- The gripping half of a toy hand's fixed thumb; it also carries the thumb on the palm.
- Datum: x forward from the handle's rear face, y from the arm's centre line, z from its axis.
- Thumb shell, ABS: meets this piece on a plane through (384, -19) in x and z, falling forward at 39 degrees. Together they run from x = 384 to 459 and y = 23 to 51.4. Its lip stands 0.6 high, 0.7 in from the skin, and bears a chisel edge 0.45 high that melts in the weld.
- Palm: flat underside at z = -16. Three sockets, 5.4 across and 3 deep, at (391, 35.5), (403, 31) and (403, 40). Through each comes a 2.6 x 8 thread-forming screw from above, 6.6 of it below the socket's floor.
- Load: 30 N at (443, 36, -53), square to the sloping plane, pressing the thumb away from the fingers.
- Indoors; 100,000 a year; glossy red.

The push acts far in front of the screws, so tipping governs. Its line passes 68 mm from the heel, so it makes about 2.05 N m there. Over 18 mm from the heel to the front sockets that is 114 N, or under 60 N for each front screw, and 6.6 mm of thread in ABS holds that.

Three bosses fill the sockets to their full 3 mm, so they take side load and twist off the screws. Each is 10 mm long and 5.2 mm across, with a 2.2 mm pilot 8 mm deep. Two cross ribs tie them to the side walls; without these the 1.4 mm top alone would carry the bosses' load.

The rest is a 1.4 mm shell, moulded in red ABS and welded to the thumb along the sloping plane, where a rebate takes the lip. The top is cut flat at z = -16 to sit on the palm. Its mould parts on the same slope, so that no side core is needed.

The part in CadQuery (millimetres):

```python
"""Thumb pad. Welded to the thumb along the seam. Its three bosses are tied to its walls by two cross ribs."""

import math
import cadquery as cq

WALL = 1.4
DRAFT = 1.5
RIB_DRAFT = 0.6
LIP_INSET, LIP_HEIGHT, LIP_PLAY = 0.7, 0.6, 0.1  # half lap along every seam
SCREW_LENGTH = 8
PILOT_D = 2.2
PILOT_LEAD = 0.3
BOSS_D = 5.2
THUMB_Y, THUMB_SPIGOT, THUMB_BOSS = 35.5, 3, 10  # the thumb's three bosses reach this far into sockets of the palm, and are this long
THUMB_SCREWS = [(391, THUMB_Y), (403, THUMB_Y - 4.5), (403, THUMB_Y + 4.5)]
PALM_FLAT = 16
THUMB_ROOT = [(394, 23, 47.5, 20, 14, 2.4), (403, 23, 49.5, 26, 15, 2.4), (409, 24, 50.5, 24, 15, 2.4), (417, 26, 51.4, 18.5, 14.5, 2.4), (427, 27, 51.4, 15, 14, 2.4)]
THUMB_TIP = [(437, 24.5, 50.3, 14.3, 13.5, 2.4), (440, 23.7, 49.7, 14.1, 13.3, 2.4), (443, 23, 48.9, 13.8, 13, 2.4)]
THUMB_HEEL, THUMB_NOSE, THUMB_CREASE = 384, 459, 11  # the two segments overlap in domes of this length
THUMB_SLOPE, THUMB_DROP = 39, 19  # it falls forward to reach round objects 65 across
THUMB_NOSE_Y, THUMB_SEAT = 33, THUMB_SPIGOT - PALM_FLAT


def tan(degrees):
    return math.tan(math.radians(degrees))


def bow(y0, y1, z0, z1, n, spans=12):
    """Points (y, z) at even steps on half a superellipse from y1 over z1 to y0. n: 2 is an ellipse, 4 nearly square."""
    turns = [k * math.pi / 400 for k in range(401)]
    fine = [cq.Vector((y0 + y1) / 2 + (y1 - y0) / 2 * math.copysign(abs(math.cos(t)) ** (2 / n), math.cos(t)), z0 + (z1 - z0) * round(math.sin(t), 9) ** (2 / n)) for t in turns]
    run = [0.0]
    for a, b in zip(fine, fine[1:]):
        run.append(run[-1] + (b - a).Length)
    points = [fine[0]]
    for k in range(1, spans):
        s = run[-1] * k / spans
        i = sum(r <= s for r in run) - 1
        points.append(fine[i] + (fine[i + 1] - fine[i]) * ((s - run[i]) / (run[i + 1] - run[i])))
    points.append(fine[-1])
    return [(p.x, p.y) for p in points]


def arch(x, y0, y1, height, n, base):
    """Section of a half shell at x. It has draft, and two short legs that run on past the parting."""
    middle, slope = (y0 + y1) / 2, min(tan(DRAFT), (y1 - y0) / height / 8)
    points = [(y - (y - middle) * slope * (z + 0.3) / (y1 - middle), z) for y, z in bow(y0, y1, -0.3, height, n)]
    step = math.dist(points[0], points[1]) / math.hypot(slope, 1)
    return (
        cq.Workplane("YZ", origin=(x, 0, base))
        .spline(points, tangents=[(-slope * step, step), (-slope * step, -step)], parameters=list(range(len(points))), scale=False)
        .lineTo(y0 - 2 * slope, -2.3)
        .lineTo(y1 + 2 * slope, -2.3)
        .close()
        .val()
    )


def even(rows, count):
    """Rows at even steps, on curves that pass through the given ones and never overshoot them."""
    steps = [math.hypot(b[0] - a[0], max(abs(v - u) for u, v in zip(a[1:], b[1:]))) for a, b in zip(rows, rows[1:])]
    rates = [[(v - u) / h for u, v in zip(a, b)] for a, b, h in zip(rows, rows[1:], steps)]
    slopes = [rates[0], *([2 * p * q / (p + q) if p * q > 0 else 0 for p, q in zip(a, b)] for a, b in zip(rates, rates[1:])), rates[-1]]
    out = []
    for i in range(count):
        s, k = i * sum(steps) / (count - 1), 0
        while k < len(steps) - 1 and s > steps[k]:
            s, k = s - steps[k], k + 1
        t, h = s / steps[k], steps[k]
        out.append([(1 + 2 * t) * (1 - t) ** 2 * a + t * (1 - t) ** 2 * h * p + t * t * (3 - 2 * t) * b + t * t * (t - 1) * h * q
                    for a, b, p, q in zip(rows[k], rows[k + 1], slopes[k], slopes[k + 1])])
    return out


def inset(rows, wall, ways):
    """Rows moved in by wall, square to the skin. ways: for each size after x, the sign that leads inward (0 leaves it)."""
    out = []
    for k, row in enumerate(rows):
        a, b = rows[max(k - 1, 0)], rows[min(k + 1, len(rows) - 1)]
        out.append((row[0], *(v + way * wall * math.hypot(1, (q - p) / (b[0] - a[0])) for v, p, q, way in zip(row[1:], a[1:], b[1:], ways))))
    return out


def dome(row, depth, apex):
    """Rows that close a loft over depth, from row toward the sizes of apex."""
    return [(row[0] + depth * math.sqrt(1 - f * f), *(a + (v - a) * f for v, a in zip(row[1:], apex))) for f in (0.98, 0.93, 0.85, 0.75, 0.6, 0.45, 0.3, 0.15, 0.06)]


def post(x, y, d, z0, z1, draft):
    """A round post, d across at z0, that narrows toward z1 by draft (widens, if that is negative)."""
    height = abs(z1 - z0)
    return cq.Solid.makeCone(d / 2, d / 2 - height * tan(draft), height, cq.Vector(x, y, z0), cq.Vector(0, 0, z1 - z0))


def thumb_seam_z(x):
    return -THUMB_DROP - (x - THUMB_HEEL) * tan(THUMB_SLOPE)


def segment(rows, rear, front, wall, nose_y=None):
    """One rounded segment of the thumb, moved in by wall."""
    rows = inset([(x, y0, y1, over + thumb_seam_z(x), n) for x, y0, y1, over, _, n in rows], wall, (1, -1, -1, 0))
    rows = [(x, y0, y1, z - thumb_seam_z(x), n) for x, y0, y1, z, n in rows]
    first, last = rows[0], rows[-1]
    rear_y, front_y = (first[1] + first[2]) / 2, nose_y or (last[1] + last[2]) / 2
    rows = [*dome(first, wall - rear, (rear_y, rear_y, 0, first[4]))[::-1], *rows, *dome(last, front - wall, (front_y, front_y, 0, last[4]))]
    return cq.Solid.makeLoft([arch(*row, base=thumb_seam_z(row[0])) for row in even(rows, 26)])


def thumb_body(wall=0.0, below=0.0):
    """Upper half of the thumb, down to this far below the seam: two rounded segments that meet in a crease. It is flat where it lies on the palm."""
    top, drop, end = -PALM_FLAT - wall, below / math.cos(math.radians(THUMB_SLOPE)), THUMB_NOSE + 20
    room = (
        cq.Workplane("XZ")
        .polyline([(THUMB_HEEL - (top + THUMB_DROP + drop) / tan(THUMB_SLOPE), top), (end, top), (end, thumb_seam_z(end) - drop)])
        .close()
        .extrude(2 * THUMB_Y, both=True)
    )
    return (
        cq.Workplane(obj=segment(THUMB_ROOT, THUMB_ROOT[0][0] - THUMB_HEEL, THUMB_CREASE, wall))
        .union(segment(THUMB_TIP, THUMB_CREASE, THUMB_NOSE - THUMB_TIP[-1][0], wall, THUMB_NOSE_Y))
        .intersect(room)
    )


def seam():
    """The rebate for the lip that stands out of the lower half."""
    downward = cq.selectors.DirectionSelector(cq.Vector(-tan(THUMB_SLOPE), 0, -1))
    outline = thumb_body(LIP_INSET - LIP_PLAY).faces(downward).val()
    return cq.Solid.extrudeLinear(outline, cq.Vector(0, 0, LIP_HEIGHT + LIP_PLAY))


bottom = THUMB_SEAT - THUMB_BOSS
ribs = (
    cq.Workplane("XY", origin=(0, 0, bottom))
    .pushPoints([(x, THUMB_Y) for x, _ in THUMB_SCREWS[:2]])
    .rect(WALL, 2 * THUMB_Y)
    .extrude(-bottom, taper=-RIB_DRAFT)
)
cavity = thumb_body(WALL, below=1.4).union(seam())
for x, y in THUMB_SCREWS:
    cavity = cavity.cut(post(x, y, BOSS_D, bottom, 0, -RIB_DRAFT))
cavity = cavity.cut(ribs)

shell = thumb_body().cut(cavity)
for x, y in THUMB_SCREWS:
    shell = shell.union(post(x, y, BOSS_D, THUMB_SEAT, -PALM_FLAT, -DRAFT))
shell = shell.faces(">Z").edges().chamfer(PILOT_LEAD)

# the holes that the screws form their thread in, with a lead-in
for x, y in THUMB_SCREWS:
    shell = shell.cut(post(x, y, PILOT_D, THUMB_SEAT, THUMB_SEAT - SCREW_LENGTH, RIB_DRAFT))
    shell = shell.cut(post(x, y, PILOT_D + 2 * PILOT_LEAD, THUMB_SEAT, THUMB_SEAT - 2 * PILOT_LEAD, 45))

result = shell
```
